Give the exhaust pipe of a vacuum pump a KF40 connection to ISO 2861: 55 mm outside, a centring recess of 41.2 × 2.5 mm, a 3 mm rim and a 15° back for the clamp. Measured back from the sealing face, the pipe ends at 6 mm; it is 36.5 mm outside and 31 mm inside, with its inner edge rounded by 1.5 mm. Bolts on a 24 mm radius have to be slipped in behind the flange, so nothing may reach further back than 11 mm. The joint to the pipe must be helium-tight, carry a 200 N downward pull at the sealing face and stand chlorine and fluorine compounds at about 1 mbar; 500 a year.

Most of the outside follows the KF40 standard; what is left to design is the joint to the pipe. The ring is turned from 304, which welds well and suits the gas.

- Socket: 36.58 mm bore and 3 mm deep, so it centres the pipe within 0.04 mm. Its shoulder stops the pipe 6 mm behind the sealing face.
- Bore: 34 mm, exactly where the pipe's rounded edge ends. The seam is therefore open to a TIG torch from the mouth, and the weld closes the gap on the vacuum side.
- Web: 3.5 mm of metal between the recess's floor and the shoulder.
- Hub: 44.5 mm across, which leaves 4 mm round the socket.
- Length: 9 mm overall, 2 mm less than the bolts allow.

The pull acts 6 mm from the seam. Even a weld only 1 mm deep would see 200 N × 6 mm ÷ 908 mm³ = 1.3 MPa.

The model, in build123d:

```python
"""Outlet flange."""

from collections import namedtuple
from math import radians, tan
from build123d import *

Ring = namedtuple("Ring", "radius count start")  # a circle of holes
Port = namedtuple("Port", "azimuth flat z bore seal screws thread")
SLIP = 0.04
OUTLET = Port(22.5, 115, -40, 31, (34, 2), Ring(24, 4, 45), 4)
KF40 = (55, 41.2, 44.5)
KF_RIM = 3
KF_RECESS = 2.5
KF_TAPER = 15
OUTLET_WELD = 6
OUTLET_TUBE = 36.5
OUTLET_HUB = 9


def section(*corners):
    """Half section of a turned piece. A corner is (r, z), or (r, z, chamfer or fillet, size)."""
    with BuildSketch(Plane.XZ) as sketch:
        Polygon(*[corner[:2] for corner in corners], align=None)
        for r, z, blend, size in (corner for corner in corners if len(corner) > 2):
            blend(sketch.vertices().sort_by_distance((r, z))[0], size)
    return sketch.sketch


def kf_corners(size, face):
    """A KF flange from its hub, over the 15 degree back and the seal face, to the floor of the centring recess."""
    rim, recess, hub = (d / 2 for d in size)
    return (hub, face - KF_RIM - (rim - hub) * tan(radians(KF_TAPER))), (rim, face - KF_RIM), (rim, face), (recess, face), (recess, face - KF_RECESS)


bore, socket = OUTLET.bore / 2 + 1.5, OUTLET_TUBE / 2 + SLIP
with BuildPart() as flange:  # KF40
    revolve(section((bore, -OUTLET_WELD), (socket, -OUTLET_WELD), (socket, -OUTLET_HUB), (KF40[2] / 2, -OUTLET_HUB), *kf_corners(KF40, 0), (bore, -KF_RECESS)))

result = flange.part
```
